The left track and its drive chain need an outer guard that keeps hoses off. Places are x/z in mm, forward and up from a point on the floor 7 mm behind the track; y runs outward from the centre plane.

Two M10 posts at 336/236 and 1082/280 have seats at y 384. Along the top edge, four stays with M6 threads at y 367 have their upper faces at 166/439 and 398/516, rising 18.4° forward, and at 1201/542 and 1363/514, falling 9.9°. Screw heads near 536/314 reach y 382.4. The chain runs at y 340 to 357 from there to a wheel at 148/141, round which it reaches 115 mm from the centre; this wheel's axle and nut reach y 398. Stay inside y 400.

The suspension's pivot screw at 727/266 must be reachable with the guard on, and the 110 mm wheel at 727/472 visible. Mud must fall out. It takes knocks and spray. 60 a year.

One sheet of 5052-H32, 3 mm thick, covers the upper run and the whole chain: 1,435 mm long and 608 high, with its inner face on the seats at y 384, clear of the screw heads by 1.6 mm. This alloy folds well and stands water.

The top edge peaks at x 727 and falls both ways, at the angles of the stays. Each slope has a 28 mm flange folded inward, which stiffens the long edge and takes two M6 screws from above. The folds stop short of the peak, so they don't collide.

A rounded notch from the lower edge up to about z 306 frees the pivot screw. A 132 mm port shows the whole wheel. Fourteen leaning slots, 27 × 164 at a pitch of 72, let mud out and save about half a kilogram.

Two 11 mm holes take the post screws. The blank is laser-cut with all its openings, folded twice and powder-coated.

At the rear the sheet reaches down round the chain's wheel: a straight lower edge at z 178 would leave most of the wheel at 148/141 and almost half of the chain bare to hoses. From the rear end of the fold the outline runs through 25/200, 25/90, 95/20, 240/20 and 460/178, and so passes the chain on the wheel by at least 6 mm. A 60 mm hole at 148/141 lets the axle nut through. The cut corner stays inside the track, which reaches 141 mm from the wheel's centre, so the sheet doesn't dig in when the nose climbs.

CAD program (build123d, mm):

```python
"""Left side plate.

x runs forward and y up, as the brief's x and z; z runs inward from the outer face, which lies at the brief's y 387.
"""

import math
from build123d import *

def polar(at, length, angle):
    return (at[0] + length * math.cos(math.radians(angle)), at[1] + length * math.sin(math.radians(angle)))


def bearing_to(a, b):
    return math.degrees(math.atan2(b[1] - a[1], b[0] - a[0]))


CLEAR = {3: 3.4, 4: 4.5, 5: 5.5, 6: 6.6, 8: 9, 10: 11, 16: 17}
PLATE_Y, PLATE_T, PLATE_FLANGE = 387, 3, 28
MID_X, PLATE_FOOT = 727, 178
PLATE_REAR, PLATE_PEAK, PLATE_FRONT, PLATE_KINK = (60, 407), (MID_X, 628), (1460, 500), (1460, 400)
PLATE_HEEL, PLATE_TOE = [(25, 200), (25, 90, 4), (95, 20, 4), (240, 20, 4), (460, PLATE_FOOT, 4)], 1345  # the heel covers the chain's wheel, and stays inside the track's outline
NOTCH_HALF, NOTCH_TOP, NOTCH_R = 150, 321, 40
PORT_Z, PORT_D, AXLE_PORT_D = 478, 132, 60  # the axle's port lets its nut through
SLOT_W, SLOT_L, SLOT_PITCH, SLOT_LEAN, SLOT_Z, SLOT_FIRST, SLOTS = 27, 164, 72, 60, 344, 130, (6, 8)
PLATE_BEND = PLATE_T + 1
PLATE_FOLDS = [polar(PLATE_REAR, PLATE_BEND + PLATE_T, bearing_to(PLATE_REAR, PLATE_PEAK) - 90), (MID_X, PLATE_PEAK[1] - PLATE_BEND - PLATE_T), (PLATE_FRONT[0], PLATE_FRONT[1] - PLATE_BEND - PLATE_T)]
FLANGE_SCREW_Y = PLATE_Y - 20
PLATE_STAYS = [(0, 590), (0, 345), (2, 480), (2, 645)]  # the fold's far end, and the distance from the peak
DRIVE_AT = (148, 141)
ARM_SLOPE = 24


def on_arm(along, across=0):
    return polar(polar(DRIVE_AT, along, ARM_SLOPE), across, ARM_SLOPE + 90)


ARM_POSTS = [(210, 10), (320, -10)]  # along and across a line that rises from DRIVE_AT at ARM_SLOPE; the first is the guard's rear post
POST_AT = [on_arm(*p) for p in ARM_POSTS]
KNOB_AT = [POST_AT[0], (1082, 280)]


def outline(*corners):
    """A face through corners (x, y), or (x, y, radius)."""
    with BuildSketch() as sketch:
        with BuildLine():
            Polyline(*[c[:2] for c in corners], close=True)
        make_face()
        for c in corners:
            if len(c) > 2 and c[2]:
                fillet(sketch.vertices().sort_by_distance((*c[:2], 0))[0], c[2])
    face = sketch.sketch.face()
    return face if face.normal_at().Z > 0 else -face


def section(*corners):
    """Half a section about z through (r, z), or (r, z, chamfer); a negative chamfer is a radius."""
    points = []
    for before, c, after in zip(corners[-1:] + corners[:-1], corners, corners[1:] + corners[:1]):
        if len(c) > 2 and c[2] > 0:
            points += [polar(c[:2], c[2], bearing_to(c, other)) for other in (before, after)]
        else:
            points.append((*c[:2], -c[2]) if len(c) > 2 else c)
    return Plane.XZ * outline(*points)


def strip(line, t, r):
    """The section of a sheet that lies on the left of a line, bent at its corners to the inside radius r."""
    ways = [bearing_to(a, b) for a, b in zip(line, line[1:])]
    right, left = [], []
    for p, a, b in zip(line, ways[:1] + ways, ways + ways[-1:]):
        turn = (b - a + 180) % 360 - 180
        radii = (0, 0) if abs(turn) < 1e-6 else (r + t, r) if turn > 0 else (r, r + t)
        right.append((*p, radii[0]))
        left.append((*polar(p, t / math.cos(math.radians(turn / 2)), a + turn / 2 + 90), radii[1]))
    return outline(*right, *left[::-1])


def flange(a, b, up, t, r, height):
    """The section of a square bend and its leg on the sheet's edge from a to b, which lies in the outer face; the sheet is on the left, seen from up."""
    along = (Vector(b) - Vector(a)).normalized()
    plane = Plane(a, x_dir=along.cross(Vector(up)), z_dir=-along)
    return plane * strip([(-1, 0), (r + t, 0), (r + t, height)], t, r), Vector(b) - Vector(a)


def face_at(at, way, x_dir=None):
    """A place on a face that looks along way."""
    return Location(Plane(at, x_dir=x_dir, z_dir=way))


def drill(places, d, depth=None):
    """Holes from these places down their z; a blind one ends in the drill's point."""
    tool = Solid.revolve(section((0, 1), (d / 2, 1), (d / 2, -depth), (0, -depth - 0.3 * d)), 360, Axis.Z) if depth else Solid.make_cylinder(d / 2, 400, Plane((0, 0, -200)))
    with Locations(*places):
        add(tool, mode=Mode.SUBTRACT)


def pierce(places, d, depth):
    """Flat-ended holes from these places down their z: counterbores, and holes through one wall."""
    with Locations(*places):
        add(Solid.make_cylinder(d / 2, depth + 1, Plane((0, 0, -depth))), mode=Mode.SUBTRACT)


def stay_seats(over=0):
    """Where the stays lie under the plate's flanges, and the direction of the flange's normal there."""
    seats = []
    for end, distance in PLATE_STAYS:
        along = bearing_to(PLATE_FOLDS[1], PLATE_FOLDS[end])
        up = along + (90 if end else -90)
        seats.append((polar(polar(PLATE_FOLDS[1], distance, along), PLATE_BEND + over, up), up))
    return seats


def make_right_side_plate():
    rear, peak, front = PLATE_FOLDS
    with BuildPart() as plate:
        extrude(outline(rear, *PLATE_HEEL, (MID_X - NOTCH_HALF, PLATE_FOOT, 4), (MID_X, NOTCH_TOP, NOTCH_R), (MID_X + NOTCH_HALF, PLATE_FOOT, 4), (PLATE_TOE, PLATE_FOOT, 4), (*PLATE_KINK, 4), front, peak), -PLATE_T)
        for a, b in ((rear, peak), (peak, front)):
            face, way = flange((*polar(a, 1.5, bearing_to(a, b)), 0), (*polar(b, 1.5, bearing_to(b, a)), 0), (0, 0, -1), PLATE_T, PLATE_BEND, PLATE_FLANGE)
            extrude(face, way.length, way.normalized())
        with BuildSketch():
            for way, count in zip((-1, 1), SLOTS):
                with Locations(*[(MID_X + way * (SLOT_FIRST + k * SLOT_PITCH), SLOT_Z) for k in range(count)]):
                    SlotOverall(SLOT_L, SLOT_W, rotation=way * SLOT_LEAN)
        extrude(amount=-PLATE_T, mode=Mode.SUBTRACT)
        drill([(MID_X, PORT_Z)], PORT_D)
        drill([DRIVE_AT], AXLE_PORT_D)
        drill(KNOB_AT, CLEAR[10])
        pierce([face_at((*at, FLANGE_SCREW_Y - PLATE_Y), polar((0, 0), 1, up)) for at, up in stay_seats(PLATE_T)], CLEAR[6], PLATE_T + 1)
    return plate.part


with BuildPart() as plate:
    add(make_right_side_plate())
    mirror(about=Plane.XY, mode=Mode.REPLACE)

result = plate.part
```
